- Carries a welding torch beside a robot's wrist, on the output shaft of a crash sensor.
- Datum: the torch's axis, at the front of its clamp. Back is toward the robot, down toward the sensor.
- Clamp foot: a flat 29 mm below the axis, from 0 to 24 mm back. Two M5 screws from above, 8.5 mm either side at 12 mm back; two 4 mm dowels on the centreline at 4.5 and 19.5 mm.
- Torch behind the clamp: up to 52 mm across, on the same axis.
- Output shaft: parallel to the torch, 118 mm below. A 20 mm stub enters from behind, from 127 to 108 mm back. It has an M12 thread in its end and a 3 mm key pointing down.
- No slip or play is allowed.
- Crash at the nozzle, 299 mm ahead and 83 mm below: 85 N sideways or 450 N backward.
- Low mass; spatter; constant shaking.
- 400 needed a year.

Stiffness and mass matter more than strength here. In 28 mm aluminium plate, the 22 mm high arm sees 85 N x 349 mm / 2,875 mm³ = 10 MPa. All of it can be milled from plate, with no casting tool for 400 a year.

The arm runs back under the torch, then cranks down at 30° to a knuckle 28 mm long. A 5 mm pocket in each side of the crank takes out weight and leaves an 18 mm web.

The stub must not creep, so it is held twice. An M12 screw through the knuckle's front wall draws its end onto the bore's floor; 6 mm of metal stays under the head. An M8 screw then pinches the bore. The 3.1 mm slit that lets it close runs out at the bottom, where it also takes the shaft's 3 mm key, so no keyway has to be cut. The bore is finished before slitting. Two reamed dowel holes place the clamp.

CAD program (FreeCAD, mm):

```python
"""Bracket. The origin is the brief's datum; X is up, Y is the near side and Z runs back."""

import math
import FreeCAD as App
import Part
from FreeCAD import Vector


class Holes:
    """Like holes. Each place lies in a mouth, its Z pointing out of the metal."""

    def __init__(self, name, places, d, depth, pitch=0, core=0, reamed=False, counterbore=(), countersink=0):
        self.name = name
        self.places = places
        self.d = d
        self.depth = depth
        self.pitch = pitch  # tapped, to that depth
        self.core = core  # depth of the tap drill
        self.reamed = reamed
        self.counterbore = counterbore  # diameter, depth
        self.countersink = countersink


def rear(x, y, z):
    """A place on a face that looks toward +Z."""
    return App.Placement(Vector(x, y, z), App.Rotation())


def front(x, y, z):
    """A place on a face that looks toward -Z."""
    return App.Placement(Vector(x, y, z), App.Rotation(Vector(1, 0, 0), 180))


def facing(angle, x, y, z):
    """A place that looks the way of that angle: 0 up, 90 to the near side, 180 down."""
    return App.Placement(Vector(x, y, z), App.Rotation(Vector(0, 0, 1), angle) * App.Rotation(Vector(0, 1, 0), 90))


LEAD_IN = 0.8  # chamfer in the mouth of a fitted hole, on the diameter
CLAMP_L = 24
SADDLE_DEPTH = 29
BRACKET_T = 28
SADDLE_SCREW_Y = 8.5
SADDLE_DOWELS, SADDLE_DOWEL_D, SADDLE_DOWEL_IN = (4.5, 19.5), 4, 7
OFFSET_A, CRANK = 118, 30  # from the torch's axis down to the sensor's; slope of the arm
ARM_TOP, ARM_BOTTOM, CRANK_TOP_Z, CRANK_BOTTOM_Z = -36, -58, 91, 50
KNUCKLE_Z, KNUCKLE_END, KNUCKLE_BOTTOM = 99, 127, -136
RECESS_AT, RECESS_SIZE, RECESS_R, RECESS_DEPTH = (-60, 94), (46, 22), 4.5, 5
STUB_D, STUB_L, END_SCREW_Z = 20, 19, 102  # the end screw, at 40 N m, draws the stub's end onto the floor of its bore
SLIT_W, SLIT_END, PINCH_AT, PINCH_SEAT = 3.1, -88, (-102.5, 115), 8
BRACKET_TOP_HOLES = [
    Holes("saddle threads", [facing(0, -SADDLE_DEPTH, side * SADDLE_SCREW_Y, CLAMP_L / 2) for side in (1, -1)], 5, 13, 0.8, 16),
    Holes("dowel holes", [facing(0, -SADDLE_DEPTH, 0, z) for z in SADDLE_DOWELS], SADDLE_DOWEL_D, SADDLE_DOWEL_IN + 1, reamed=True, countersink=SADDLE_DOWEL_D + LEAD_IN)]
BRACKET_PINCH_HOLES = [
    Holes("pinch screw thread", [facing(90, PINCH_AT[0], 0, PINCH_AT[1])], 8, BRACKET_T / 2, 1.25, BRACKET_T / 2),
    Holes("pinch screw hole", [facing(90, PINCH_AT[0], BRACKET_T / 2, PINCH_AT[1])], 8.5, BRACKET_T / 2, counterbore=(14, BRACKET_T / 2 - PINCH_SEAT))]
BRACKET_STUB_HOLE = Holes("stub bore", [rear(-OFFSET_A, 0, KNUCKLE_END)], STUB_D, STUB_L, reamed=True, countersink=STUB_D + LEAD_IN)
BRACKET_END_HOLE = Holes("end screw hole", [front(-OFFSET_A, 0, KNUCKLE_Z)], 13, KNUCKLE_END - KNUCKLE_Z - STUB_L, counterbore=(19, END_SCREW_Z - KNUCKLE_Z))


def drill(piece, *groups):
    """Cuts holes into the piece."""
    for holes in groups:
        steps = [(holes.d, holes.depth)]
        if holes.core > holes.depth:
            steps.append((holes.d - holes.pitch, holes.core))
        if holes.counterbore:
            steps.append(holes.counterbore)
        tools = [Part.makeCylinder(d / 2, depth + 1, Vector(0, 0, -depth)) for d, depth in steps]
        if holes.countersink:
            height = holes.countersink / 2 - holes.d / 4
            tools.append(Part.makeCone(holes.d / 4, holes.countersink / 2, height, Vector(0, 0, -height)))
            tools.append(Part.makeCylinder(holes.countersink / 2, 2))
        for place in holes.places:
            for tool in tools:
                piece = piece.cut(tool.transformed(place.toMatrix()))
    return piece


def bracket_body():
    slope = math.tan(math.radians(CRANK))
    # corners are (z, x)
    heel, throat, elbow = (CLAMP_L - SADDLE_DEPTH - ARM_TOP, ARM_TOP), (KNUCKLE_Z, ARM_BOTTOM - slope * (KNUCKLE_Z - CRANK_BOTTOM_Z)), (CRANK_BOTTOM_Z, ARM_BOTTOM)
    crown, shoulder = (CRANK_TOP_Z, ARM_TOP), (KNUCKLE_END, ARM_TOP - slope * (KNUCKLE_END - CRANK_TOP_Z))
    corners = [(0, -SADDLE_DEPTH), (0, ARM_BOTTOM), elbow, throat, (KNUCKLE_Z, KNUCKLE_BOTTOM), (KNUCKLE_END, KNUCKLE_BOTTOM), shoulder, crown, heel,
               (CLAMP_L, -SADDLE_DEPTH)]
    points = [Vector(x, -BRACKET_T / 2, z) for z, x in corners]
    body = Part.Face(Part.makePolygon(points + points[:1])).extrude(Vector(0, BRACKET_T, 0))
    for (z, x), radius in ((heel, 9), (elbow, 7), (throat, 7), (crown, 3), (shoulder, 3)):
        edges = [e for e in body.Edges if (e.CenterOfMass - Vector(x, 0, z)).Length < 0.001]
        body = body.makeFillet(radius, edges)
    return body


def bracket_recess(side):
    length, width = RECESS_SIZE
    recess = Part.makeBox(width, 2 * RECESS_DEPTH, length, Vector(-width / 2, -RECESS_DEPTH, -length / 2))
    recess = recess.makeFillet(RECESS_R, [e for e in recess.Edges if abs(e.CenterOfMass.y) < 0.001])
    recess = recess.rotated(Vector(0, 0, 0), Vector(0, 1, 0), -CRANK)
    return recess.translated(Vector(RECESS_AT[0], side * BRACKET_T / 2, RECESS_AT[1]))


bracket = bracket_body()
for side in (1, -1):
    bracket = bracket.cut(bracket_recess(side))
bracket = drill(bracket, *BRACKET_TOP_HOLES, *BRACKET_PINCH_HOLES, BRACKET_STUB_HOLE, BRACKET_END_HOLE)
slit = Part.makeBox(60, SLIT_W, 40, Vector(SLIT_END - 60, -SLIT_W / 2, (KNUCKLE_Z + KNUCKLE_END) / 2 - 20))
bracket = bracket.cut(slit)  # the pinch screw draws this shut on the stub

result = bracket.removeSplitter()
Part.show(result)
```
